On each of a boring machine's two door stops, a steel finger flips up out of the way through 192 degrees about an M6 screw, which has to be fully tightened without gripping the finger. The finger is 6 mm thick plus 0.08 mm of powder coat on each face, has a reamed 10 mm bore, and sits between the flat end of the stop's body and a 17 mm washer under the screw's head. Doors always push it towards the washer, wood dust gets everywhere, and 600 pivots a year need whatever goes between screw and finger.

The screw needs something solid to clamp, and the finger needs something to turn on. One plain bush does both, turned, drilled and parted off from brass bar. Brass slides well on the steel finger and will not rust to it.

The length settles whether the finger stays free. At 6.4 mm the bush is 0.24 mm longer than the coated finger, 6.16 mm, so the washer stops on the bush. A bush of only 6 mm would let the screw pinch the finger. The end play does not spoil the door's position, because doors always push the finger the same way.

The outside is 9.94 mm, which leaves 0.06 mm in the reamed bore: enough to turn, with little rattle. The 6.2 mm hole passes the M6 screw and leaves a wall of 1.87 mm to take the clamping. One outer edge has a 0.5 mm chamfer.

CAD program (FreeCAD, mm):

```python
"""Finger bush. The pivot screw is drawn tight on it, and the finger stays free."""

import FreeCAD as App
import Part
from FreeCAD import Vector

EDGE = 0.5
FINGER_T = 6
FINGER_BORE, FINGER_FIT, FINGER_PLAY, FINGER_BUSH_BORE = 10, 0.06, 0.2, 6.2  # pivot bush
FINGER_BUSH_L = FINGER_T + 2 * FINGER_PLAY

radius = (FINGER_BORE - FINGER_FIT) / 2
body = Part.makeCylinder(radius, FINGER_BUSH_L)
top = [e for e in body.Edges
       if isinstance(e.Curve, Part.Circle) and abs(e.CenterOfMass.z - FINGER_BUSH_L) < 1e-6]
body = body.makeChamfer(EDGE, top)
bore = Part.makeCylinder(FINGER_BUSH_BORE / 2, FINGER_BUSH_L)

result = body.cut(bore)
Part.show(result)
```
